Design the left track of a robot that drives over steel balls of 60 mm radius; 50 a year. It is a closed loop of 26 pitches of 10 mm.

Datum: the robot's middle plane. The track is centred 35 mm from it, and the running faces touch the ball 34 mm from it. Under the robot, the hinge pins slide in 2 mm grooves on a 58 mm arc about the ball's centre. Pins are bought: 1.5 × 16 mm, with ridges 1.63 mm across on the middle third.

Every pitch carries a magnet, 7 mm along the track, 9 across, 4 thick, with a 0.25 mm tread; it must face the ball's centre and pulls 13 N. A seven-notch sprocket drives the inside with up to 100 N. Its notches are 4.7 mm long at the mouth, 1.3 mm at the floor and 2.2 mm deep. The idlers are 10.2 mm across with a central groove 4.6 mm wide and 2.2 mm deep. The side faces next to the track stand 12.6 mm apart.

Seen from the side, the idlers' axes lie 59 mm above the ball's centre, one 32 mm ahead of it and one 32 mm behind. The sprocket's axis lies 91 mm above the ball's centre and 55.5 mm behind it. To tension the track, the front idler can slide 0.5 mm back and 1.5 mm forward.

Twenty-six loose links would each need lining up for drilling. I sinter the whole loop of PA12 at once, with a 0.8 mm sprue at every hinge. The sprues hold the links in line while the hinges are drilled and pinned, and snap at the first bend.

Each link is 12 mm wide. Its middle lug is drilled 1.45 mm, so the pin's ridges bite there; the two outer knuckles are drilled 1.6 mm and turn on the plain ends. These knuckles are 5 mm round and 2.5 mm wide: 100 N over 2 × 2.5 × 3.4 mm² is 6 MPa.

The magnet's seat tilts by asin(34/60) = 34.5 degrees, so its face looks at the ball's centre. It has a full wall outboard and a low lip inboard, and only the tread stands above the link. A tapered tooth on the back, 4 mm wide, fits the idlers' groove. Its edges are chamfered by 0.8 mm to find the notches.

CAD program (build123d, mm):

```python
"""Left track. y = 0 is the robot's middle plane, +x points ahead and +z up; the ball's centre lies 110 mm below the origin."""

import math
from build123d import *

spacing = 110  # from the origin down to the centre of the ball, which is called the neighbour below
shell_r = 60
link_pitch, link_count, link_width = 10, 26, 12
track_y = 35
guide_r = 58  # pin line on the hollow arc, about the ball's axis
link_pin_d = 1.5
lug_press_d, lug_hole_d = 1.45, 1.6  # both drilled: the pin's ridges bite into the middle lug, and its plain ends turn in the outer two
hinge_play = (lug_hole_d - link_pin_d) / 2  # the outer lugs' holes lie so far inward, so that the taut track has the sprocket's pitch
knuckle_r = 2.5
lug_half = 3
hinge_gap = 0.5
link_height, link_top_half = 11.3, 3.8
tooth_root, tooth_tip, tooth_depth, tooth_width = 4, 1, 2, 4  # drive tooth on each link's back; its tip swings 0.7 clear of the notch's lip
sprue_d, sprue_at = 0.8, 1.6  # snap-off ties between the links as sintered
tread = 0.25  # polyurethane rubber on each magnet's face, for grip
magnet_size = (7, 9, 4)  # along the track, across it, thick; north and south face out by turns, so that the hollow ball's thin wall isn't saturated
magnet_lip, magnet_play = 1.2, 0.4  # the magnet lies against the link's outboard wall, and stands free over a low lip inboard
contact_y = 34  # where the treads touch the ball
magnet_tilt = math.degrees(math.asin(contact_y / shell_r))
magnet_height = math.sqrt(guide_r**2 - (link_pitch / 2) ** 2) - math.sqrt(shell_r**2 - contact_y**2)
idler_x = 32
idler_z = -51
idler_pin_r = math.hypot(idler_x, spacing + idler_z) - guide_r
sprocket_at, sprocket_teeth = (-55.5, -19), 7
sprocket_r = link_pitch / 2 / math.sin(math.pi / sprocket_teeth)
side_lead = 0.8
LOW = (Align.CENTER, Align.CENTER, Align.MIN)


def polar(r, angle, centre=(0, 0)):
    return (centre[0] + r * math.cos(math.radians(angle)), centre[1] + r * math.sin(math.radians(angle)))


def side(y):
    """The side view as a sketch plane (x, z) at y."""
    return Plane.XZ.offset(-y)


def on_y(at, y, way=1, turn=0):
    """A place in the side view at y, with its z axis along way * y and its x axis turned from +x toward +z."""
    c, s = polar(1, turn)
    return Location(Plane((at[0], y, at[1]), x_dir=(c, 0, s), z_dir=(0, way, 0)))


OUT = (0, 1, 0)
neighbour = (0, -spacing)
idlers = [(idler_x, idler_z), (-idler_x, idler_z)]
arc_angle = math.degrees(math.atan2(idler_x, spacing + idler_z))


def tangent(a, ra, b, rb):
    """Direction of the outward normal of the chain's straight run from wheel a to wheel b."""
    return math.degrees(math.atan2(b[1] - a[1], b[0] - a[0]) - math.acos((ra - rb) / math.dist(a, b))) % 360


return_normal = tangent(idlers[0], idler_pin_r, sprocket_at, sprocket_r)
slope_normal = tangent(sprocket_at, sprocket_r, idlers[1], idler_pin_r)


def pin_line(t):
    """The pins' path, t from 0 to 7: hollow arc, nose idler, return run, sprocket, rear slope, rear idler, hollow arc."""
    run = lambda a, b: lambda f: (a[0] + f * (b[0] - a[0]), a[1] + f * (b[1] - a[1]))
    arc = lambda centre, r, a, b: lambda f: polar(r, a + f * (b - a), centre)
    legs = [arc(neighbour, guide_r, 90, 90 - arc_angle),
            arc(idlers[0], idler_pin_r, -90 - arc_angle, return_normal),
            run(polar(idler_pin_r, return_normal, idlers[0]), polar(sprocket_r, return_normal, sprocket_at)),
            arc(sprocket_at, sprocket_r, return_normal, slope_normal),
            run(polar(sprocket_r, slope_normal, sprocket_at), polar(idler_pin_r, slope_normal, idlers[1])),
            arc(idlers[1], idler_pin_r, slope_normal, 270 + arc_angle),
            arc(neighbour, guide_r, 90 + arc_angle, 90)]
    k = min(max(int(t), 0), 6)
    return legs[k](t - k)


def walk(t, way, count):
    """Pins one pitch apart along the path."""
    found = []
    for _ in range(count):
        last = pin_line(t)
        for step in (0.05, 0.005, 5e-4, 5e-5, 5e-6):
            while math.dist(last, pin_line(t + way * step)) < link_pitch:
                t += way * step
        found.append(pin_line(t))
    return found


def chain_pins(rear=5):
    """All pins in order. The slack lies in one slight kink on the rear slope."""
    ahead, behind = [pin_line(0), *walk(0, 1, link_count - rear - 2)], walk(7, -1, rear)[::-1]
    a, b = ahead[-1], behind[0]
    way = math.degrees(math.atan2(b[1] - a[1], b[0] - a[0]) + math.acos(math.dist(a, b) / 2 / link_pitch))
    return [*ahead, polar(link_pitch, way, a), *behind]


pins = chain_pins()


def magnet_seat():
    """The middle of a magnet's outer face, under its tread, in its link."""
    return Pos(0, contact_y - track_y, magnet_height) * Rot(magnet_tilt, 0, 0) * Pos(0, 0, -tread)


def track_link():
    """Pins at x = +-pitch / 2, the tread toward +z, the high running edge at +y."""
    half, wide = link_pitch / 2, link_width / 2
    with BuildPart() as link:
        with BuildSketch(Plane.XZ):
            SlotCenterToCenter(link_pitch, 2 * knuckle_r)
            Polygon((-half + 0.2, 0), (half - 0.2, 0), (link_top_half, link_height), (-link_top_half, link_height), align=None)
        extrude(amount=wide, both=True)
        for end, y0, y1 in ((1, -lug_half - hinge_gap, lug_half + hinge_gap), (-1, lug_half, wide), (-1, -wide, -lug_half)):
            with BuildSketch(side(y0)):  # room for the next link's lug, up to the bend round the idler
                with Locations((end * half, 0)):
                    SlotCenterPoint(polar(half, -90 + 25 * end), (0, 0), 2 * (knuckle_r + hinge_gap))
            extrude(amount=y1 - y0, dir=OUT, mode=Mode.SUBTRACT)
        with BuildSketch(Plane.XZ):
            with Locations((0, -knuckle_r)):
                Polygon((-tooth_root / 2, 0), (-tooth_tip / 2, -tooth_depth), (tooth_tip / 2, -tooth_depth), (tooth_root / 2, 0), (0, knuckle_r), align=None)
        extrude(amount=tooth_width / 2, both=True)
        chamfer(link.edges().group_by(Axis.Z)[0].filter_by(Axis.X), side_lead)  # so the tooth finds the idlers' grooves and the sprocket's notches
        with Locations(magnet_seat()):  # only the tread stands over the link
            _, across, thick = magnet_size
            Box(2 * link_pitch, 3 * link_width, link_pitch, align=LOW, mode=Mode.SUBTRACT)
            for width, floor in ((across + magnet_play, -thick), (2 * link_width, magnet_lip - thick)):  # the seat is open at both ends
                with Locations((0, across / 2, floor)):
                    Box(2 * link_pitch, width, link_pitch, align=(Align.CENTER, Align.MAX, Align.MIN), mode=Mode.SUBTRACT)
        with Locations(on_y((half, 0), -wide)):  # beside the lip the inboard knuckle stays whole
            Cylinder(knuckle_r, wide - lug_half - hinge_gap, align=LOW)
        for x, d in ((half - hinge_play, lug_hole_d), (-half, lug_press_d)):
            with Locations(on_y((x, 0), 0)):
                Cylinder(d / 2, link_width, mode=Mode.SUBTRACT)
    return link.part


def link_places(s):
    return [Location(Plane(((a[0] + b[0]) / 2, s * track_y, (a[1] + b[1]) / 2), x_dir=(s * (a[0] - b[0]), 0, s * (a[1] - b[1])), z_dir=(b[1] - a[1], 0, a[0] - b[0])))
            for a, b in zip(pins, pins[1:] + pins[:1])]


s = 1

link = track_link()
with BuildPart() as chain:
    with Locations(*link_places(s)):
        add(link)
    with Locations(*[place * on_y((-link_pitch / 2, -sprue_at), lug_half + hinge_gap / 2) for place in link_places(s)]):
        Cylinder(sprue_d / 2, 2 * hinge_gap)

result = chain.part
```
